The hub joins two folding blades to a drone's motor. Heights are in mm from the motor's foot.

- Motor cap: flat seat Ø11 at 15.3. Its stud is Ø5.8 up to 21.8, with two flats 4.8 apart from 17.3 up. The cap's top stays below 15.3 further out.
- Screw: M3 into the stud, head Ø6.6 × 1.4, shank 5.5; it must reach at least 3 into the stud, and its head must not stand proud.
- Blades: eyes Ø5.8 × 2.8, bore 1.75, centred at height 20.6 and 7.7 from the axis on opposite sides. They swing about 100° each way.
- Blade pins: Ø1.6 × 7.4, head Ø3 × 0.7, entered from below. A knurl under the head grips the lower ear.
- Loads: 3 N thrust, 0.032 N m; each blade (1.4 g, centre 37 out) at 12,000 rpm.
- Crashes and sun; 240,000 yearly.

Each blade pulls outward with 0.0014 × 0.037 × 1257² = 82 N, so each pin sits in two ears that share it. The upper ear is 2.1 mm thick, and 41 N on 1.6 × 2.1 mm is 12 MPa, easy for glass-filled nylon. Crashes are the harder case, and there the nylon's toughness helps.

The jaw between the ears is 3.0 mm high, which leaves the 2.8 mm eye 0.2 mm of play. The ears are waisted so that the blades can swing back, and blend into a boss about 10.6 mm across. The lower ear starts at 16.8 mm, so the pin's head clears the cap.

Flats inside the bore take the torque. The bore ends 0.2 mm above the stud, so the screw clamps the hub onto its seat and not onto the stud. Its head sinks into a recess at the top.

The mould parts at blade height, and two slides form the jaws. The pin holes are 1.585 mm, a light press. A moulded hole can vary by more than that 0.015 mm, so it is the pin's knurl that holds it, in the lower ear.

The model, in build123d:

```python
"""Propeller hub."""

import math
from build123d import *

DRAFT = 1.0
CORE_DRAFT = 0.6
CAP_Z = 15.3
STUD_D, STUD_FLATS, FLATS_Z = 5.8, 4.8, 17.3
STUD_Z = 21.8
HUB_D, HUB_Z, EAR_D, EAR_Z0 = 10.4, 25.2, 6.6, 16.8
EAR_Z1, PIVOT_R, BLADE_Z, EYE_D = 24.2, 7.7, 20.6, 5.8
EYE_T = 2.8
EYE_PLAY = 0.2
EAR_WAIST, EAR_BLEND = (5.4, 2.8), (1.2, 0.7)
PROP_HEAD_D = 6.6
PROP_HEAD_H = 1.4
BLADE_PIN_D = 1.6


def tan(angle):
    return math.tan(math.radians(angle))


def both(*solids):
    """The solids and their mirror images on the -x side."""
    return [s for solid in solids for s in (solid, solid.mirror(Plane.YZ))]


def prism(corners, z0, z1, lean=DRAFT, grow=0, at=None):
    """A drafted extrusion of an anticlockwise outline of corners (x, y, radius), moved out by grow. Its sides lean in toward z1,
    counted from the height at; lean may list one angle a side."""
    count, at, way = len(corners), z0 if at is None else at, math.copysign(1, z1 - z0)
    leans = lean if isinstance(lean, list) else [lean] * count
    points = [Vector(c[0], c[1]) for c in corners]
    normals = [(b - a).normalized().cross(Vector(0, 0, 1)) for a, b in zip(points, points[1:] + points[:1])]

    def corner(k, z):
        m, n = normals[k - 1], normals[k]
        p, q = (grow - tan(leans[i]) * (z - at) * way for i in (k - 1, k))
        return points[k] + Vector(p * n.Y - q * m.Y, q * m.X - p * n.X) / m.cross(n).Z + Vector(0, 0, z)

    low, high = ([corner(k, z) for k in range(count)] for z in (z0, z1))
    loops = [low, high, *[[low[k - 1], low[k], high[k], high[k - 1]] for k in range(count)]]
    solid = Solid(Shell([Face(Wire.make_polygon(loop)) for loop in loops])).fix()
    radii = {k: round(c[2] + grow * math.copysign(1, normals[k - 1].cross(normals[k]).Z), 3)
             for k, c in enumerate(corners) if len(c) > 2 and c[2]}
    for radius in sorted({r for r in radii.values() if r > 0.1}):
        solid = solid.fillet(radius, [solid.edges().sort_by(lambda e: (e.center() - (low[k] + high[k]) / 2).length)[0]
                                      for k in radii if radii[k] == radius])
    return solid


def bar(x0, x1, y0, y1, z0, z1, lean=CORE_DRAFT, r=0, grow=0, at=None):
    """A drafted rib, pad or pocket on a rectangle."""
    x0, x1, y0, y1 = min(x0, x1), max(x0, x1), min(y0, y1), max(y0, y1)
    return prism([(x0, y0, r), (x1, y0, r), (x1, y1, r), (x0, y1, r)], z0, z1, lean, grow, at)


def post(x, y, d, z0, z1, lean=CORE_DRAFT):
    """A drafted boss or core pin, d across at z0, that narrows toward z1."""
    plane, length = Plane((x, y, z0), x_dir=(0.6, 0.8, 0), z_dir=(0, 0, z1 - z0)), abs(z1 - z0)
    return Solid.make_cone(d / 2, d / 2 - tan(lean) * length, length, plane) if lean else Solid.make_cylinder(d / 2, length, plane)


def hub_jaws():
    """The room between the ears in which the blades swing, on the +x side."""
    h = EYE_T / 2 + EYE_PLAY / 2
    return bar(PIVOT_R - EYE_D / 2 - 0.25, PIVOT_R + EAR_D, -HUB_D, HUB_D, BLADE_Z - h, BLADE_Z + h, 0)


with BuildPart() as hub:
    add([post(0, 0, HUB_D + 0.2, BLADE_Z, CAP_Z), post(0, 0, HUB_D + 0.2, BLADE_Z, HUB_Z)])
    fillet(hub.faces().filter_by(Axis.Z).sort_by(Axis.Z)[-1].edges(), 0.5)
    # The ears are waisted, and blend into the boss at their sides and on top
    half, (x, y), (reach, rise) = EAR_D / 2, EAR_WAIST, EAR_BLEND
    ear = [(x - 2.6, -y - 1.4), (x, -y, 1.5), (x + 1.4, -half, 2), (PIVOT_R + half, -half, half - 0.3)]
    ear += [(c[0], -c[1], *c[2:]) for c in reversed(ear)]
    blend = post(0, 0, HUB_D + 2 * reach, EAR_Z1, EAR_Z1 + rise, 62) & prism(ear, BLADE_Z, HUB_Z)
    add(both(*[prism(ear, BLADE_Z, z) for z in (EAR_Z0, EAR_Z1)], blend))
    add(both(hub_jaws()), mode=Mode.SUBTRACT)
    flats = bar(-STUD_FLATS / 2, STUD_FLATS / 2, -HUB_D, HUB_D, FLATS_Z + 0.2, STUD_Z + 1, 0, 0, 0.08) + post(0, 0, HUB_D, CAP_Z - 1,
                                                                                                              FLATS_Z + 0.2, 0)
    add(post(0, 0, STUD_D + 0.15, STUD_Z + 0.2, CAP_Z - 1, -CORE_DRAFT) & flats, mode=Mode.SUBTRACT)
    add(post(0, 0, STUD_D + 0.9, CAP_Z, CAP_Z + 0.5, 45), mode=Mode.SUBTRACT)  # lead-in for the stud
    add([post(0, 0, PROP_HEAD_D + 0.3, HUB_Z - PROP_HEAD_H, HUB_Z + 1, -DRAFT), post(0, 0, 3.3, STUD_Z, HUB_Z, 0),
         *both(post(PIVOT_R, 0, BLADE_PIN_D - 0.015, EAR_Z0, EAR_Z1, 0))], mode=Mode.SUBTRACT)

result = hub.part
```
